Inside the robot's plastic screen housing, one piece has to back up the touchscreen and carry its computer and loudspeaker. 300 a year, indoors.

Datum: middle of the housing's lower edge, on its front face; x right, y up, depth inward, mm.

- Four bosses end at depth 8.8, with M3 threads at x ±74, y 16 and 134.
- The screen's back is at depth 6.8; a 2 mm foam pad fills the gap.
- Taller bosses, Ø10, pass at x ±87, y 13 and 150.
- Computer board behind: M3, 82 × 48 pattern centred at 10, 68, its front at depth 14.8.
- Loudspeaker behind: M3, 32 × 32 pattern centred at −68, 106, its flange's front at depth 33.8.
- The screen's ribbon comes through at 70, 68; a cable bundle needs holding at −55, 46.
- Inside width: x ±96.
- Already in place when this piece goes in from the back: two Ø8.5 bosses at x ±17, y 20.5, with a camera strap on them that reaches up to y 25.5; and two push buttons at x ±45, which hang from the top down to y 134.

A finger presses the screen with 20 N.

Everything here lies in parallel planes, so a flat sheet is enough: 1.5 mm 5052 aluminium, laser-cut, with no bends.

The main field is 180 mm wide, from y 27 to 128. That keeps it clear of the taller bosses near the corners, and lets it pass the camera strap by 1.5 mm and the buttons by 6 mm. Four legs, each 12 mm wide, run on from it to the screws. They pass the tall bosses with about 2 mm to spare.

If the pad passes on the full 20 N, the 118 mm between upper and lower screws gives the middle 590 N mm, about 10 MPa, and 0.2 mm of sag. The 148 mm from left to right counts for more: 740 N mm on a field only 101 mm high, about 20 MPa, and 0.7 mm. Together the middle sinks up to about 0.9 mm, of the 4.5 mm that lie free in front of the computer board. Each pair of legs takes 10 N at 11 mm, about 12 MPa. So 1.5 mm is ample.

The board and the loudspeaker hang on standoffs pressed into 4.2 mm holes. Both can be fitted on the bench before the sheet goes into the housing. A rounded 16 × 30 mm window passes the ribbon, and two slots leave a bar for the cable tie.

CAD program (CadQuery, mm):

```python
"""Screen bracket.

x and y are the housing's; z = 0 is the sheet's back, at depth 10.3, and z points toward the screen.
"""

import cadquery as cq

SIDES = (-1, 1)  # left, right
THIN_T = 1.5
CLINCH = {3: (4.2, 6.3, 1.5), 4: (5.4, 7.9, 2), 5: (6.4, 8.7, 2)}  # hole, body, height
SCREEN_SCREWS = [(s * 74, y) for s in SIDES for y in (16, 134)]
SCREEN_BOARD_AT = (10, 68)
SCREEN_BOARD_HOLES = (82, 48)
SPEAKER_AT, SPEAKER_HOLES, PANEL_LEAD, HEAD_TIE = (-68, 106), 32, (70, 68), (-55, 46)


def corners(centre, size):
    return [(centre[0] + i * size[0] / 2, centre[1] + j * size[1] / 2) for i in SIDES for j in SIDES]


def panel(centre, width, height, r):
    return (
        cq.Workplane("XY", origin=(*centre, 0))
        .box(width, height, THIN_T, centered=(True, True, False))
        .edges("|Z")
        .fillet(r)
    )


def tie_bar(point, angle=0, slot=5):
    """Two slots leave a bar for a cable tie; the cable runs at that angle."""
    return (
        cq.Workplane("XY", origin=(*point, 0))
        .transformed(rotate=(0, 0, angle))
        .pushPoints([(0, s * (slot / 2 + 2)) for s in SIDES])
        .slot2D(2 * slot, slot)
        .extrude(THIN_T)
    )


bracket = panel((0, 77.5), 180, 101, 4)
for s in SIDES:
    bracket = bracket.union(panel((s * 74, 75), 12, 130, 4))

bracket = (
    bracket.faces(">Z")
    .workplane(origin=(0, 0, THIN_T))
    .pushPoints(SCREEN_SCREWS)
    .hole(3.8)
    .pushPoints(corners(SCREEN_BOARD_AT, SCREEN_BOARD_HOLES) + corners(SPEAKER_AT, (SPEAKER_HOLES, SPEAKER_HOLES)))
    .hole(CLINCH[3][0])
    .cut(panel(PANEL_LEAD, 16, 30, 5))
    .cut(tie_bar(HEAD_TIE, 90))
)

result = bracket
```
